- Carries hydraulic oil from a hose outside a grapple's side plate to an elbow inside it, turning the flow through a right angle.
- Datum: centre of a 26.4 mm hole in the 12 mm plate, on the plate's outer face.
- Hose adapter: G1/2 stud, 14 long, 27 across flats. It points down, parallel to the plate, on an axis 24 out from the datum face. Its sealing face is 26 above the hole's centre.
- Elbow: G3/8 stud, 12 long, on the hole's axis. It seals with a ring, 22 across flats, just inside the plate.
- Oil at 22 MPa and 28 L/min; up to 33 MPa if a coupler is left off.
- Fixed to the plate for good; exposed to rubble and rain.
- Free plate around the hole: 60 × 60; free depth outward 50.
- 300 a year.

Two ports at right angles and a permanent joint to a steel plate suggest a solid block of weldable S355. It is sawn from 40 mm bright square bar, so four sides need no cutting, and is 42 long without its spigot.

A 26 mm spigot is milled on one end, 6 below the block's middle. It enters the plate's hole and places the block for welding. At 13 long it stands 1 proud inside the plate, so the elbow seals on the spigot and not on the plate.

The G3/8 thread leaves (26 − 16.7) / 2 = 4.7 of wall in the spigot. That is thick for its bore, so the stress at 33 MPa peaks at the thread, at about 33 × (13² + 8.3²) / (13² − 8.3²) = 78 MPa. This is under a quarter of S355's yield.

The G1/2 thread is 17 deep for a 14 stud, and the G3/8 thread 15 deep for a 12 stud. Their tap drills, 19 and 15.25, run on until they meet, so no third hole needs plugging. The threads are tapped after welding, so that the heat can't distort them.

CAD program (build123d, mm):

```python
"""Port block. G1/2 on top and G3/8 in the spigot, both to ISO 1179-1; the two drillings meet.

The origin is on the plate's outer face, 6 above the hole's centre; y points up and z outward from the plate.
"""

from math import radians, tan
from build123d import *

G38 = (16.662, 1.337, 15.25)
G12 = (20.955, 1.814, 19)
PLATE_T = 12
BLOCK_W = 40
BLOCK_H = 42
BLOCK_PORT = 24
BLOCK_DROP, PORT_SPIGOT_D, PORT_SPIGOT_L = 6, 26, PLATE_T + 1  # a spigot below the block's middle brings the inner port through the plate
BLOCK_TOP_TAP, BLOCK_TOP_DRILL, BLOCK_BACK_TAP, BLOCK_BACK_DRILL = 17, 26, 15, 35
BASE = (Align.CENTER, Align.CENTER, Align.MIN)
TOP = (Align.CENTER, Align.CENTER, Align.MAX)


def drilled(d, depth, drill_d=None, drill_depth=None):
    """The section of a blind hole below z = 0, ending in the point of a 140 degree drill."""
    drill_d, drill_depth = drill_d or d, drill_depth or depth
    steps = [(drill_d, -drill_depth), (drill_d, -depth)] if drill_depth > depth else []
    with BuildSketch(Plane.XZ) as sketch:
        Polygon((0, -drill_depth - drill_d / 2 * tan(radians(20))), *[(a / 2, z) for a, z in steps], (d / 2, -depth), (d / 2, 0), (0, 0), align=None)
    return sketch.sketch


def blind_thread(d, depth, drill_d=None, drill_depth=None):
    with BuildPart() as part:
        revolve(drilled(d, depth, drill_d, drill_depth), Axis.Z)
    return part.part


with BuildPart() as part:
    Box(BLOCK_W, BLOCK_W, BLOCK_H, align=BASE)
    with Locations((0, -BLOCK_DROP, 0)):
        Cylinder(PORT_SPIGOT_D / 2, PORT_SPIGOT_L, align=TOP)
    with Locations(Plane((0, BLOCK_W / 2, BLOCK_PORT), z_dir=(0, 1, 0))):
        add(blind_thread(G12[0], BLOCK_TOP_TAP, G12[2], BLOCK_TOP_DRILL), mode=Mode.SUBTRACT)
    with Locations(Plane((0, -BLOCK_DROP, -PORT_SPIGOT_L), z_dir=(0, 0, -1))):
        add(blind_thread(G38[0], BLOCK_BACK_TAP, G38[2], BLOCK_BACK_DRILL), mode=Mode.SUBTRACT)

result = part.part
```
